Three circuit boards of a few grams each are stacked on four M2 screws in a quadcopter, and the parts asked for here go round the screws in the two upper gaps, eight to a craft and 4000 a year. With the lock nuts tightened the boards must stand 4.7 mm apart, since sockets 1.8 mm high face each other in the gap, and no more than 2.5 mm of board surrounds each screw's centre. The rotors shake the stack at about 300 Hz in a hover, and one board carries the gyro, which should feel little of it.

The gyro calls for a soft mount, so the spacer is a sleeve of silicone, cut from extruded tube. A nylon or metal sleeve would pass shaking of every frequency straight on.

It is cut 5.3 mm long and squeezed by 0.6 mm to the 4.7 mm gap, which leaves 1.1 mm between the facing sockets. The squeeze keeps the boards from rattling. At a modulus of about 2.5 MPa it gives 0.11 x 2.5 x 11.7 mm² = 3 N a sleeve, far above the weight of a board. How much of the rotors' shaking still reaches the gyro is to be tested.

The sleeve does not keep the hover's 300 Hz from the gyro. It gives 3 N / 0.6 mm = 5 N/mm, and the middle board, which carries the gyro, sits between all eight, so 40 N/mm hold it. A board of 3 g then bounces at √(40 000 N/m / 0.003 kg) / 2π = 580 Hz. A mount quiets only what is faster than 1.4 times its own frequency, here about 820 Hz, and the 300 Hz comes through magnified by at least 1 / (1 - (300 / 580)²) = 1.4. That sum takes the outer two boards as still; they sit on silicone too and bounce along, which brings it above 2 if they also weigh 3 g. The sleeves would have to be more than seven times softer, which is too soft for solid silicone tube. So the flight controller's designer is asked for notch filters, set before the craft flies, that find the rotors' frequencies in the gyro's own signal, follow them from 100 Hz to the 700 Hz of full speed, and take them out. The gyro itself is still shaken, so that need of the brief is missed, and the lead engineer is asked whether the filters will do. Silicone is kept for the shaking well above 820 Hz, which it does quiet and a nylon sleeve would not.

The outside is 4.4 mm, which stays within the 2.5 mm of board round the screw. The 2.1 mm bore slips over the M2 thread and keeps the sleeve centred.

The part in build123d (millimetres):

```python
"""Tall spacer."""

from build123d import *

SPACER_D = 4.4
SPACER_BORE = 2.1
TALL_FREE = 5.3
outer = SPACER_D
bore = SPACER_BORE
height = TALL_FREE
z = 0

with BuildPart() as part:
    with BuildSketch(Plane.XY.offset(z)):
        Circle(outer / 2)
        Circle(bore / 2, mode=Mode.SUBTRACT)
    extrude(amount=height)

result = part.part
```
